A robot's turret must turn 180° each way and be stopped mechanically between 1° and 2.5° beyond that. A pin under the turret pushes a loose slider along a short track until the slider meets the track's end. Design the slider.

Datum: the track's floor, at mid-length, on the pin's circle of 197 mm radius.
- Lower channel: 41 mm wide, 166 long, 10.5 high.
- Slot above it, open at the top: 27 mm wide, 110 long, corners of 9 mm radius, from 10.5 to 25 mm up. Its ends take the blow.
- Pin: 36 mm diameter, hanging 64 mm from the turret's underside, which is 93 mm up. In a crash it bends back by up to 55° and must stay caught until then.
- Force: 47 kN along the track.
- The slider must not lift out. It sits in the open, with dust and some grease.
- Yearly need: 1,200.

The slider is a foot that stays under the slot's edges and a post that stands up through the slot. The post is 30 mm long: 55 − 30 − 18 leaves the pin 7 mm past the middle, or 2° at 197 mm. It is 26 mm wide, with 9 mm corners to match the slot, so that flat meets flat at the end.

Height follows from the bent pin. At 55° its leading corner is still 42 mm above the floor, so the post rises to 45 mm.

The foot measures 40 x 70 x 10 mm. With the force near the post's top, 27 mm above the middle of the slot's end face, the tilting moment is 1.3 kN m. That puts about 18 kN on each end of the foot and 550 MPa at its root. Mild steel would fold. Heat-treated 42CrMo4 yields at about 650 MPa, so it holds, with little to spare.

I saw it from flat bar and mill round the post.

The model, in build123d:

```python
"""Stop dog. The origin is on the turret's axis, 160 mm below the track's floor, and the track runs along y."""

import math
from build123d import *

Z = Vector(0, 0, 1)


def level(z):
    return Plane.XY.offset(z)


def corners(points):
    """The circles in the corners (u, v, radius) of a polygon, anticlockwise; a hollow corner's radius is negative."""
    points = [(*p, 0)[:3] for p in points]
    if sum(a[0] * b[1] - a[1] * b[0] for a, b in zip(points, points[1:] + points[:1])) < 0:
        points.reverse()
    circles = []
    for k, (u, v, r) in enumerate(points):
        here = Vector(u, v)
        back, ahead = ((Vector(*p[:2]) - here).normalized() for p in (points[k - 1], points[(k + 1) % len(points)]))
        turn = ahead.cross(back).Z
        centre = here + (back + ahead) * (r / abs(turn)) if r else here
        circles.append((centre.X, centre.Y, math.copysign(r, turn)))
    return circles


def oblong(u0, u1, v0, v1, r=0):
    return corners([(u0, v0, r), (u1, v0, r), (u1, v1, r), (u0, v1, r)])


def outline(circles, inset=0):
    """The face inside a belt laid anticlockwise round circles (u, v, radius)."""
    circles = [(Vector(u, v), r - inset) for u, v, r in circles]
    if len(circles) == 1:
        return Face(Wire.make_circle(circles[0][1], Plane(circles[0][0])))
    runs = []
    for (a, ra), (b, rb) in zip(circles, circles[1:] + circles[:1]):
        way, lean = (b - a).normalized(), (ra - rb) / (b - a).length
        out = way * lean + way.cross(Z) * math.sqrt(1 - lean**2)
        runs.append((a + out * ra, b + out * rb, Z.cross(out)))
    edges = []
    for (start, end, way), following in zip(runs, runs[1:] + runs[:1]):
        edges.append(Edge.make_line(start, end))
        if (following[0] - end).length > 1e-6:
            edges.append(Edge.make_tangent_arc(end, way, following[0]))
    return Face(Wire(edges))


WELL_Z = 160
STOP_R = 197
DOG_POST, DOG_FOOT, DOG_FOOT_T, DOG_H = (26, 30), (40, 70), 10, 45  # across and along its way


def dog_plan(across, along, r=0):
    return oblong(STOP_R - across / 2, STOP_R + across / 2, -along / 2, along / 2, r)


DOG_POST_PLAN = dog_plan(*DOG_POST, 9)

with BuildPart() as dog:
    extrude(level(WELL_Z) * outline(dog_plan(*DOG_FOOT)), DOG_FOOT_T, Z)
    extrude(level(WELL_Z) * outline(DOG_POST_PLAN), DOG_H, Z)

result = dog.part
```
